A transformer tank is filled under vacuum and must end up with no air under its cover or in its bushings. It needs a filling mouth.

- The mouth stands on the steel cover, over a 24 mm hole at x -682, y 0 from the cover's centre, and is welded there.
- The highest oil-filled parts, the bushing heads, end 236 mm above the cover's top. Terminals reach 331 mm; stay below them.
- It is closed by a cap with an M32 x 1.5 inside thread that grips 12 mm, and a flat rubber disc 32 mm across.
- Working pressure -22 to +25 kPa, test 35 kPa. The whole tank is filled inside a vacuum chamber.
- Quantity: 200 a year.

Height does the work. The vacuum takes the air out of the bushings, and oil topped up to a mouth above their heads keeps them full, so the pipe is 260 mm tall: 24 above the heads and well below the terminals.

A steel tube 32 outside and 24 inside matches both neighbours. Its bore continues the cover's hole without a step, and its outside takes the cap's thread directly, so no separate neck is needed. The 4 mm wall still has about 3 mm under the thread, ample for 35 kPa.

The tube is sawn, then its top is faced square, because that face seals against the rubber disc. A 1 mm chamfer starts the thread and leaves a sealing land from 24 to 30 mm diameter. S235 welds readily to the cover; paint is kept off thread and land.

CAD program (OpenSCAD, mm):

```openscad
// Filler pipe.

$fn = 96;

EDGE = 1;
FILLER_D = 32;
FILLER_BORE = 24;
FILLER_H = 260;

eps = 0.01;

module ring(bore, outside, height) {
    difference() {
        union() {
            cylinder(d = outside, h = height - EDGE);
            translate([0, 0, height - EDGE])
                cylinder(d1 = outside, d2 = outside - 2 * EDGE, h = EDGE);
        }
        translate([0, 0, -eps])
            cylinder(d = bore, h = height + 2 * eps);
    }
}

ring(FILLER_BORE, FILLER_D, FILLER_H);
```
